Design the main housing of a small upwind turbine's head. It holds the generator, turns on the mast's spindle and steers the rotor into the wind. Datum: where rotor and yaw axes cross.

- Generator: joint plane 62 mm ahead, cover 149 mm across, four M6 screws on a 134 mm circle at 45°. Its stator, 130 mm across, stands 9 mm into the housing and must centre it; four round notches in its rim, 1.3 mm deep, let the screws pass; the coils reach 12 mm further back.
- Yaw: two bearings, 62 mm outside, fill the height from 54 to 82 mm below; a 68 × 8 mm lip seal lies from 87 to 95. Bolts on the mast reach up to 112 below. A rubber hood, 56.6 mm across, plugs the opening over the bearings and keeps condensate off them.
- Brush gear: two M4 screws 92 mm apart, 15.5 mm below, on a plane 16.5 mm ahead.

Storm: 450 N backwards on the rotor's axis, with 27 N·m of braking torque. Side wind of 4 m/s (9.8 Pa) must give about 0.08 N·m of steering. Rain, sun and condensation; the head is lifted by one person. 20,000 a year.

Housing, neck and steering fin are one A380 die casting, because a separate fin would add joints that can shake loose. The die parts in the fin's plane, with slides for the generator cup and the neck. Only working faces, threads and drains are machined, and powder coat protects the outside.

The fin has about 250 cm², centred some 320 mm behind the yaw axis: 9.8 Pa × 0.025 m² × 0.32 m = 0.08 N·m. It thins from 6 mm at the top to about 3.6. A tapering boom, hollow in front with side walls of about 3 mm, carries it lightly.

The storm thrust acts 68 mm above the bearings' middle, 31 N·m, or 41 with the braking torque across it. Over their 14 mm pitch that is 2.9 kN each, so the neck is 5 mm thick round them.

A 130.2 mm bore, 9.3 mm deep, takes the stator. Outside it a 1.15 mm groove squeezes a 1.5 mm O-ring by 23%.

Three 4 mm holes at the cup's lowest part let condensate out, and a channel past the seal drains the neck.

The model, in build123d:

```python
"""Body. One die casting, bored for the stator's spigot, the lip seal and the yaw bearings, grooved for the O-ring, and cut for drains and weep."""

import math
from build123d import *

STOCK = 0.5  # left on the castings' machined faces
CAST_WALL = 3
CAST_FILLET = 0.8
CHAMFER = 0.5  # on the mouths of bores
STATOR_D = 130
STATOR_SPIGOT = 9  # the stack stands out of the cover and centres it in the body
COVER_SCREWS, COVER_PCD, COVER_SCREW_TURN = 4, 134, 45
SCREW_BOSS_D = 9.4
FLUTE_R = 65.5
FLUTE_W = 10
FLUTE_PITCH = 28
O_RING, O_RING_GROOVE = (143, 1.5), (2.1, 1.15)  # width and depth in the body's face: squeezed 23%, filled 73%
DRAIN_D, DRAIN_BACK = 4, 5  # behind the joint, one from each of the three lowest flutes, which run through cover and body
DRAIN_X, DRAIN_TOP_H = (-23, 0, 23), -64
JOINT_S = 62
CLIP_LAND = 4
BODY_D = 149.5
BODY_ROWS = [  # y, half width, top, bottom
    (-JOINT_S - STOCK, BODY_D / 2, BODY_D / 2, -BODY_D / 2),
    (-47, 73, 73, -73),
    (-30, 70, 70, -70),
    (0, 62, 62, -63),
    (40, 50, 52, -54),
    (80, 33.5, 42.5, -37),
    (115, 21, 40, -19),
    (150, 11, 41.5, -4),
    (180, 5.8, 46, 4.5),
    (210, 4.2, 50, 11.5),
    (245, 3.8, 52, 17.5),
    (278, 3.8, 50.5, 21.5),
    (306, 3.7, 46.5, 23),
    (330, 3.1, 40.5, 23.5),
    (347, 2.3, 35, 23.3),
    (357, 1.6, 31, 23),
]
WAIST_R = 59  # of the hollow, over the pole's axis
CUP_ROOM = [(64.7, JOINT_S + STOCK), (63.8, 19, 40), (WAIST_R, 0)]  # radius, station and corner of the cup's hollow
ROOM_ROWS = [  # the boom's hollow
    (0, WAIST_R, WAIST_R, -WAIST_R),
    (20, 54, 54.5, -56),
    (40, 47, 49, -51),
    (80, 30.5, 39.5, -34),
    (115, 18, 37, -15.5),
    (150, 8.3, 36.2, 0),
    (180, 3.4, 35.6, 10),
    (190, 2.4, 35.4, 14),
    (200, 1.7, 35.2, 19),
]
ROOM_TIP = (201, 0.7, 34, 20.5)  # the hollow's chamfered end
REGISTER_D, REGISTER_L = STATOR_D + 0.2, STATOR_SPIGOT + 0.3  # takes the stator's spigot
COVER_THREAD, HOLDER_THREAD = (6, 1, 12), (4, 0.7, 9)  # size, pitch and depth
SCREW_RELIEF_D = 7  # the cover screws pass between register and stator
FLUTE_L, FLUTE_END_R, BODY_FLUTE_ARC = 34, 61.5, 14.5  # where the flutes run out in the cup, and how long their arc is there
HOLDER_BOSS_D, HOLDER_RIB_L, BOSS_RUN = 8, 20, 75  # the bosses run back into the cup's wall
FIN_ROOT_T, FIN_TIP_T, FIN_EDGE = 6, 3.6, 1.5
FIN = [(160, 3, 0), (194, 5, 30), (351, -171, 25), (442, -164, 14), (379, -21, 170), (365, 31, 10), (306, 39, 0), (160, 30, 0)]  # y, z, corner radius
FIN_SLOT = [(245, 9, 11), (366, -143, 2), (373, -138, 2), (283, -4, 30), (338, 7.5, 4.5), (336, 18, 4.5), (295, 20, 100)]
NECK_RIM_D, NECK_H = 84, -96
NECK_D, NECK_RIM_T, NECK_FLARE, NECK_BLEND, FLOOR_EDGE = 72, 5, 14, 4, 2
YAW_BEARING = (35, 62, 14)  # 6007-2RZ, whose seals don't rub, so that a breeze turns the head
YAW_BORE_CLIP = (65, 2.15, 2)
YAW_SEAL = (40, 68, 8)  # a light lip without a spring, in a seat to DIN 3760
SEAL_SINK, SEAL_GAP = 1, 5  # below and above the seal, whose lip points down, so that its back holds no water
WEEP_W, WEEP_DEPTH, WEEP_RISE = 6, 2.5, 1.5  # a channel on the lee side, over and behind the seal, drains the room under the bearings
SEAL_STEP_H = NECK_H + SEAL_SINK + YAW_SEAL[2]
YAW_BEARING_H = SEAL_STEP_H + SEAL_GAP
YAW_SHOULDER_H = YAW_BEARING_H + 2 * YAW_BEARING[2]
FLOOR_H = YAW_SHOULDER_H + CLIP_LAND
PHASES = "UVW"
RINGS = len(PHASES)
RING_D = 30
RING_W = 9
SPACER_T = 3
RING_H, RING_PITCH = -32, RING_W + SPACER_T
HOLDER_PITCH = 92
HOLDER_S = RING_D / 2 + 1.5
BRUSH_H = [RING_H + RING_W / 2 + k * RING_PITCH for k in range(RINGS)]
UP = (Align.CENTER, Align.CENTER, Align.MIN)
DOWN = (Align.CENTER, Align.CENTER, Align.MAX)


def outline(corners, plane=Plane.XY):
    """A face through corners (u, v) or (u, v, radius), with the plane's normal."""
    points = [c[:2] for c in corners]
    if sum(a[0] * b[1] - a[1] * b[0] for a, b in zip(points, points[1:] + points[:1])) < 0:
        points.reverse()
    with BuildSketch(mode=Mode.PRIVATE) as sketch:
        Polygon(*points, align=None)
        for u, v, radius in (c for c in corners if len(c) > 2 and c[2]):
            fillet(sketch.vertices().sort_by_distance((u, v, 0))[0], radius)
    return plane * sketch.sketch.face()


def mirrored(corners):
    return [(-u, *rest) for u, *rest in reversed(corners)]


def half_section(corners):
    """The (r, z) outline of a round piece."""
    return outline(corners, Plane.XZ)


def to_axis(contour):
    """The (r, z) outline between a turned contour and its axis."""
    return half_section([(0, contour[0][1]), *contour, (0, contour[-1][1])])


def band(one_d, other_d, start, width):
    """The (r, z) outline of a groove or sleeve between two diameters."""
    return half_section([(one_d / 2, start), (other_d / 2, start), (other_d / 2, start + width), (one_d / 2, start + width)])


def ring(bore, outside, width):
    with BuildPart() as part:
        Cylinder(outside / 2, width, align=UP)
        Hole(bore / 2)
    return part.part


def drill_point(d, angle=140):
    return d / 2 / math.tan(math.radians(angle / 2))


def tap_drill(d, pitch, depth):
    """Diameter, and depth to the point, of the hole under a blind thread."""
    return d - pitch, depth + 3 * pitch + drill_point(d - pitch)


def tapped_hole(d, pitch, depth):
    """A blind thread below z = 0."""
    core, point = tap_drill(d, pitch, depth)
    with BuildPart(mode=Mode.PRIVATE) as hole:
        revolve(half_section([(0, 0), (d / 2, 0), (d / 2, -depth), (core / 2, -depth), (core / 2, drill_point(core) - point), (0, -point)]), Axis.Z)
    return hole.part


def cover_screws():
    return PolarLocations(COVER_PCD / 2, COVER_SCREWS, COVER_SCREW_TURN)


def flutes(arc, length, end_r, end_w):
    """Three round-ended hollows between each two screws, from z = 0 up"""
    with BuildPart(mode=Mode.PRIVATE) as flute:
        for z, radius, width in ((0, FLUTE_R, FLUTE_W), (length, end_r, end_w)):
            with BuildSketch(Plane.XY.offset(z)):
                with BuildLine(mode=Mode.PRIVATE):
                    middle = CenterArc((0, 0), radius, -arc / 2, arc)
                SlotArc(middle, width)
        loft()
        fillet(flute.edges().group_by(Axis.Z)[-1], CAST_FILLET)
    with BuildPart(mode=Mode.PRIVATE) as hollows:
        for turn in (-FLUTE_PITCH, 0, FLUTE_PITCH):
            with PolarLocations(0, COVER_SCREWS, turn):
                add(flute.part)
    return hollows.part


def body_section(y, half, top, bottom):
    with BuildSketch(Plane((0, y, (top + bottom) / 2), x_dir=(0, 0, 1), z_dir=(0, 1, 0)), mode=Mode.PRIVATE) as section:
        Ellipse((top - bottom) / 2, half)
    return section.sketch.face()


def holder_screws(outward=0):
    return Locations(*[(side * (HOLDER_PITCH / 2 + outward), BRUSH_H[1]) for side in (1, -1)])


def body_outside():
    """Generator cup, yaw neck, boom, and a slotted fin that thins toward its tip. The origin is where the two axes cross."""
    rim, neck, foot = NECK_RIM_D / 2, NECK_D / 2, NECK_H - STOCK
    with BuildPart() as fin:
        extrude(outline(FIN, Plane.YZ), FIN_ROOT_T, both=True)
        extrude(outline(FIN_SLOT, Plane.YZ), FIN_ROOT_T, both=True, mode=Mode.SUBTRACT)
        size = fin.part.bounding_box()
        side = [(FIN_TIP_T / 2, size.min.Z - 1), (FIN_ROOT_T / 2, size.max.Z + 1)]
        extrude(outline(side + mirrored(side), Plane.XZ), -size.max.Y - 1, mode=Mode.INTERSECT)
        fillet(fin.faces().sort_by(SortBy.AREA)[-2:].edges(), FIN_EDGE)
    with BuildPart() as outside:
        loft([body_section(*row) for row in BODY_ROWS])
        revolve(half_section([(0, foot), (rim, foot), (rim, NECK_H + NECK_RIM_T, 3), (neck, NECK_H + NECK_FLARE, 3), (neck, RING_H), (0, RING_H)]), Axis.Z)
        fillet(outside.edges(Select.NEW), NECK_BLEND)
        add(fin.part)
    return outside.part


def body_room():
    """The hollow behind the cup's mouth, with bosses for the cover and the brush holder"""
    mouth, hollows = Plane.XZ.offset(JOINT_S + STOCK), flutes(BODY_FLUTE_ARC, FLUTE_L, FLUTE_END_R, FLUTE_W - 1)
    core, point = tap_drill(*COVER_THREAD)
    with BuildPart() as lead:  # cored for the tapping drill
        revolve(to_axis([(SCREW_RELIEF_D / 2 - 0.3, 0), (SCREW_RELIEF_D / 2 - 0.6, 0.5 - REGISTER_L), (core / 2 - 0.2, 0.5 - REGISTER_L),
                         (core / 2 - 0.65, 0.5 - REGISTER_L - point)]), Axis.Z)
    with BuildPart() as floor:  # over the yaw bearings, drafted toward the mouth
        with BuildSketch(Plane.XY.offset(FLOOR_H).rotated((1, 0, 0))):
            SlotCenterPoint((0, NECK_D / 2), (0, 0), NECK_D)
        extrude(amount=-NECK_D)
        fillet(floor.faces().sort_by(Axis.Z)[-1].edges(), FLOOR_EDGE)
    with BuildPart() as room:
        loft([body_section(*row) for row in ROOM_ROWS])
        loft([body_section(*ROOM_ROWS[-1]), body_section(*ROOM_TIP)])
        revolve(Plane((0, 0, 0), x_dir=(0, 0, 1), z_dir=(0, -1, 0)) * to_axis(CUP_ROOM), Axis.Y)
        with Locations(mouth):
            add(hollows, rotation=(180, 0, 0))
        add(floor.part, mode=Mode.SUBTRACT)
        fillet(room.edges(Select.NEW), CAST_FILLET)
        with BuildSketch(mouth.offset(-REGISTER_L)):
            with cover_screws():
                Circle(SCREW_BOSS_D / 2)
        extrude(amount=-BOSS_RUN, taper=-0.7, mode=Mode.SUBTRACT)
        with Locations(mouth), cover_screws():
            add(lead.part)
        with BuildSketch(Plane.XZ.offset(HOLDER_S)):
            with holder_screws():
                Circle(HOLDER_BOSS_D / 2)
            with holder_screws(outward=HOLDER_RIB_L / 2):
                Rectangle(HOLDER_RIB_L, CAST_WALL)
        extrude(amount=-BOSS_RUN, taper=-0.7, mode=Mode.SUBTRACT)
        roots = room.edges().filter_by(GeomType.BSPLINE).filter_by_position(Axis.Z, BRUSH_H[1] - CAST_WALL, BRUSH_H[1] + CAST_WALL)
        fillet(roots.filter_by_position(Axis.Y, -HOLDER_S, BOSS_RUN), CAST_FILLET)
    return room.part


def neck_room():
    """The neck's bore as cast"""
    seat, seal = YAW_BEARING[1] / 2 - STOCK, YAW_SEAL[1] / 2 - STOCK
    foot, step, shoulder = NECK_H - STOCK, SEAL_STEP_H - STOCK, YAW_SHOULDER_H - STOCK
    with BuildPart() as room:
        revolve(to_axis([(seal + 0.2, foot), (seal - 0.2, step, CAST_FILLET), (seat + 0.2, step), (seat - 0.6, shoulder, CAST_FILLET), (seat - 2.5, shoulder),
                         (seat - 3, shoulder + 12)]), Axis.Z)
    return room.part


def neck_bore():
    """The (r, z) contour of the seats for the lip seal and two 6007 bearings, from the neck's face up."""
    seat, seal = YAW_BEARING[1] / 2, YAW_SEAL[1] / 2
    return [(seal + CHAMFER, NECK_H), (seal, NECK_H + CHAMFER), (seal, SEAL_STEP_H),
            (seat + CHAMFER, SEAL_STEP_H), (seat, SEAL_STEP_H + CHAMFER), (seat, YAW_SHOULDER_H)]


o_ring_groove = ring(O_RING[0], O_RING[0] + 2 * O_RING_GROOVE[0], O_RING_GROOVE[1])
outside, rooms = body_outside(), [body_room(), neck_room()]
groove, groove_w, _ = YAW_BORE_CLIP
weep = YAW_SEAL[1] / 2 + WEEP_DEPTH
cover_thread, holder_thread = tapped_hole(*COVER_THREAD), tapped_hole(*HOLDER_THREAD)
with BuildPart() as body:
    add(outside)
    for room in rooms:
        add(room, mode=Mode.SUBTRACT)
    with Locations(Plane.XZ.offset(JOINT_S)):
        Cylinder(BODY_D, 2 * STOCK, align=UP, mode=Mode.SUBTRACT)
        Cylinder(REGISTER_D / 2, REGISTER_L, align=DOWN, mode=Mode.SUBTRACT)
        Cone(REGISTER_D / 2, REGISTER_D / 2 + CHAMFER, CHAMFER, align=DOWN, mode=Mode.SUBTRACT)
        add(o_ring_groove, rotation=(180, 0, 0), mode=Mode.SUBTRACT)
    with Locations(*[(x, DRAIN_BACK - JOINT_S, DRAIN_TOP_H) for x in DRAIN_X]):
        Cylinder(DRAIN_D / 2, BODY_D - STATOR_D, align=DOWN, mode=Mode.SUBTRACT)
    with Locations(Plane.XZ.offset(JOINT_S - REGISTER_L)), cover_screws():
        Cylinder(SCREW_RELIEF_D / 2, REGISTER_L, align=UP, mode=Mode.SUBTRACT)
        add(cover_thread, mode=Mode.SUBTRACT)
    with Locations(Plane.XZ.offset(HOLDER_S)), holder_screws():
        add(holder_thread, mode=Mode.SUBTRACT)
    revolve(band(0, 2 * NECK_D, NECK_H, -2 * STOCK), Axis.Z, mode=Mode.SUBTRACT)
    revolve(to_axis(neck_bore()), Axis.Z, mode=Mode.SUBTRACT)
    revolve(band(0, groove, YAW_BEARING_H, -groove_w), Axis.Z, mode=Mode.SUBTRACT)
    with BuildSketch(Plane.XY.offset(NECK_H)), Locations((0, weep / 2)):
        SlotOverall(weep, WEEP_W, rotation=90)
    extrude(amount=SEAL_STEP_H + WEEP_RISE - NECK_H, mode=Mode.SUBTRACT)

result = body.part
```
